This jaw grips a hardened 12 h6 shaft from one side; a second one faces it. Together they must hold 650 N along the shaft at a friction of 0.10.

Distances run outward from the shaft axis. The jaw slides square to the shaft in a steel bore, 11 H7 up to 7.9 mm and 13.5 H7 beyond; plating takes 0.016 mm off the play. An upright 4 x 8 mm roller presses on its back at 10.7 mm with up to 2,500 N. The roller moves 2.5 mm rearward, along a wedge face that slopes outward to the rear by 1.6 degrees.

The roller's cage, 10 mm high, must be kept square. A fixed upright pin at 12.8 mm, its rear edge 3.53 mm ahead of the jaw's axis, is there to stop rotation. An 11 x 1 O-ring at the bore's step lifts the jaw. Open gap 0.035 mm, travel 0.14 mm, 4 million cycles.

Holding 650 N with two jaws at 0.10 takes a normal force of 3,250 N on each. The jaw should therefore grip like a vee. The hollow has the shaft's 6 mm radius, and a relief in its middle leaves two lands about 45 degrees off the axis, which raise 2,300 N to 3,250 N. Each land is about 4.5 mm long and 1 mm wide, some 390 MPa at full load. Beyond the lands, 20 degree ramps lead the shaft in.

I use D2, turned, milled, hardened and ground, because roller and shaft are both hard. The guides are 10.96 and 13.46 mm, which leaves running play after plating. The flange stands 0.85 mm off the bore's step and squeezes the O-ring by 15%.

The back is ground to 1.6 degrees, parallel to the wedge, so the roller doesn't slip. Two prongs, 10.2 mm apart, lengthen the guide and hold the cage. They are 7 mm wide, so their front edges run 0.03 mm from the pin.

The model, in OpenSCAD:

```openscad
// Jaw. z = 0 is the tip of its nose, 3.9 mm out from the shaft's axis; z runs outward, x rearward along the shaft.

$fn = 96;

WIDTH = 50;
LENGTH = 37;
SLOT_W = 12.5;
FRONT = -LENGTH / 2;
CYL_X = (WIDTH + SLOT_W) / 4;  // from the shaft's axis to that of the air cylinder that drives the wedge
CAP_DOWN = 0.2;
CAP_L = 6.9;
BREAK = 0.15;
PISTON_L = 4.5;
HUB_L = 3;
PISTON_Y = FRONT + CAP_DOWN + CAP_L;
SPRING_Y = PISTON_Y + PISTON_L;
WEDGE_Y = SPRING_Y + HUB_L;
SHANK_L = 3.4;
TONGUE_X = 1.25;
TAPER = 1.6;
ROOT_R = 0.5;
ROLLER_D = 4;  // DIN 5402
ROLLER_L = 8;
CAGE_WALL = 0.9;
CAGE_PLAY = 0.2;
CAGE_H = ROLLER_L + CAGE_PLAY + 2 * CAGE_WALL;
JAW_Y = 10.5;
SLOPE = tan(TAPER);
ROLLER_Y = JAW_Y - 0.5;  // at rest near the jaw's middle, so that the open jaw stands square; the rollers go half the stroke
TRACK_X = CYL_X - TONGUE_X + (ROLLER_Y - WEDGE_Y - SHANK_L) * SLOPE;
INNER_X = TRACK_X - ROLLER_D / 2 / cos(TAPER);
SHAFT_D = 12;  // the hollows take a hardened linear shaft 12 h6
GAP = 0.035;
PLUG_THREAD = [14, 0.5];
CROSS_D = PLUG_THREAD[0] - PLUG_THREAD[1];  // H7, like GUIDE_D
CROSS_FLOOR_X = 7.9;
GUIDE_D = 11;
JAW_PLAY = 0.04;  // the nickel takes 0.016 of the play
NOSE_D = GUIDE_D - JAW_PLAY;
NOSE_X = 3.9;
FLANGE_D = CROSS_D - JAW_PLAY;
FORK_X = 17;  // two prongs lengthen the jaw's guide and keep the cage square
FORK_W = 7;
FORK_GAP = CAGE_H + CAGE_PLAY;
RELIEF_D = 11;  // leaves two lands 45 degrees off the jaw's axis, which grip like a vee
RELIEF = 0.18;
LAND_L = 6;  // beyond the lands the hollow opens, to lead the shaft in
RAMP = 20;
JAW_RING_ROOM = 0.85;
HOLLOW = SHAFT_D / 2 + GAP - NOSE_X;
NOSE_L = CROSS_FLOOR_X + JAW_RING_ROOM - NOSE_X;
JAW_L = FORK_X - NOSE_X;
BACK_Z = 2 * INNER_X - TRACK_X + (JAW_Y - ROLLER_Y) * SLOPE - NOSE_X;  // the roller track, on the axis; it slopes like the wedge
FORK_Z = BACK_Z + FLANGE_D / 2 * SLOPE + 0.05;  // the floor that the track is sunk in
BACK_W = FORK_GAP - 2 * ROOT_R;
SIDES = [1, -1];

// The round body, with its broken edges and the fillet under the flange.
module body() {
    rotate_extrude()
        polygon(concat(
            [[0, 0], [NOSE_D / 2 - BREAK, 0], [NOSE_D / 2, BREAK]],
            [for (a = [180:-7.5:90])
                [NOSE_D / 2 + ROOT_R + ROOT_R * cos(a), NOSE_L - ROOT_R + ROOT_R * sin(a)]],
            [[FLANGE_D / 2 - BREAK, NOSE_L], [FLANGE_D / 2, NOSE_L + BREAK],
             [FLANGE_D / 2, JAW_L], [0, JAW_L]]
        ));
}

// A cutter with rounded corners, along z.
module slot(width) {
    linear_extrude(2 * FLANGE_D, center = true)
        offset(r = ROOT_R)
            square([width - 2 * ROOT_R, JAW_L - 2 * ROOT_R], center = true);
}

module jaw() {
    difference() {
        body();

        // between the prongs
        translate([0, 0, FORK_Z + JAW_L / 2])
            rotate([90, 0, 90])
                slot(FORK_GAP);

        // beside them
        for (side = SIDES)
            translate([side * (FORK_W + FLANGE_D) / 2, 0, FORK_Z + JAW_L / 2])
                rotate([90, 0, 0])
                    slot(FLANGE_D);

        // roller track
        translate([0, 0, BACK_Z])
            rotate([0, -TAPER, 0])
                translate([-FLANGE_D, -BACK_W / 2, 0])
                    cube([2 * FLANGE_D, BACK_W, JAW_L]);

        // hollow and lead-ins
        for (cut = [[0, 0], [LAND_L / 2, -RAMP], [-LAND_L / 2, RAMP]])
            translate([cut[0], 0, HOLLOW - SHAFT_D / 2])
                rotate([0, 90 + cut[1], 0])
                    cylinder(d = SHAFT_D, h = 2 * FLANGE_D, center = true);
        translate([0, 0, HOLLOW + RELIEF - RELIEF_D / 2])
            rotate([0, 90, 0])
                cylinder(d = RELIEF_D, h = FLANGE_D, center = true);
    }
}

jaw();
```
